Upright steel rods guard the wheels of a small indoor robot. Each rod passes through a thin deck, and this part holds it there. Six are needed a year.

- Rod: 6.03 mm diameter, ground, pressed in. It reaches 75 mm above the deck's top and 57 mm below its underside.
- Deck: aluminium, 4 mm thick, with a 14.00 mm reamed hole. Nothing but the rod may stand out below it.
- Load: a snagged cable or a hand pulls 50 N sideways at the rod's top.
- The rod must stay square to the deck without screws or glue.

A rod pressed straight into 4 mm of deck would have too short a grip. At 50 N × 75 mm the edge pressure is about 6 × 3,750 / (6 × 4²) = 230 MPa. The socket lengthens the bore to 12 mm, and the pressure falls below 30 MPa.

It is turned from 7075-T6, which is strong enough to hold two press fits. A 17 mm collar, 8 mm high, sits on the deck and keeps the rod square. Below it a 14.05 mm spigot, 4 mm long, presses into the reamed hole and ends flush with the underside. The bore is reamed to 6 mm in the same chucking as the outside, so rod and spigot share an axis. Half-millimetre chamfers on the spigot and both ends of the bore start the presses.

The model, in build123d:

```python
"""Guard socket, drawn upside down: the collar's top is at z = 0, and the deck's underside at z = 12."""

import math
from build123d import *

lead_in = 0.5
C = -lead_in
interference = {6: 0.03, 12: 0.02, 14: 0.05, 18: 0.05, 28: 0.09}  # on the shaft, by its diameter
plate_t = 4
guard_d = 6
guard_socket_d, guard_socket_h, guard_spigot = 17, 8, 14


def corner(before, at, after, radius):
    """Start, middle and end of the arc that rounds a corner; a chamfer has no middle."""
    back, on = (before - at).normalized(), (after - at).normalized()
    if radius < 0:
        return at - back * radius, None, at - on * radius
    half = math.radians(back.get_angle(on)) / 2
    reach = radius / math.tan(half)
    return at + back * reach, at + (back + on).normalized() * (radius / math.sin(half) - radius), at + on * reach


def outline(corners):
    """A sketch through (x, y) or (x, y, corner radius)."""
    points = [Vector(p[0], p[1]) for p in corners]
    turns = [
        corner(points[k - 1], at, points[(k + 1) % len(points)], p[2]) if len(p) > 2 else (at, None, at)
        for k, (p, at) in enumerate(zip(corners, points))
    ]
    with BuildSketch() as sketch:
        with BuildLine():
            for (start, middle, end), following in zip(turns, turns[1:] + turns[:1]):
                if middle is not None:
                    ThreePointArc(start, middle, end)
                elif (end - start).length > 1e-6:
                    Line(start, end)
                if (following[0] - end).length > 1e-6:
                    Line(end, following[0])
        make_face()
    return sketch.sketch


def hub_profile(bore, rim_r, face, hub_d, hub_l, *root_r):
    return [(bore / 2, 0, C), (rim_r, 0), (rim_r, face), (hub_d / 2, face, *root_r), (hub_d / 2, face + hub_l, C), (bore / 2, face + hub_l, C)]


guard_socket_profile = hub_profile(guard_d, guard_socket_d / 2, guard_socket_h, guard_spigot + interference[guard_spigot], plate_t)
profile = guard_socket_profile

with BuildPart() as part:
    with BuildSketch(Plane.XZ):
        add(outline(profile))
    revolve(axis=Axis.Z)

result = part.part
```
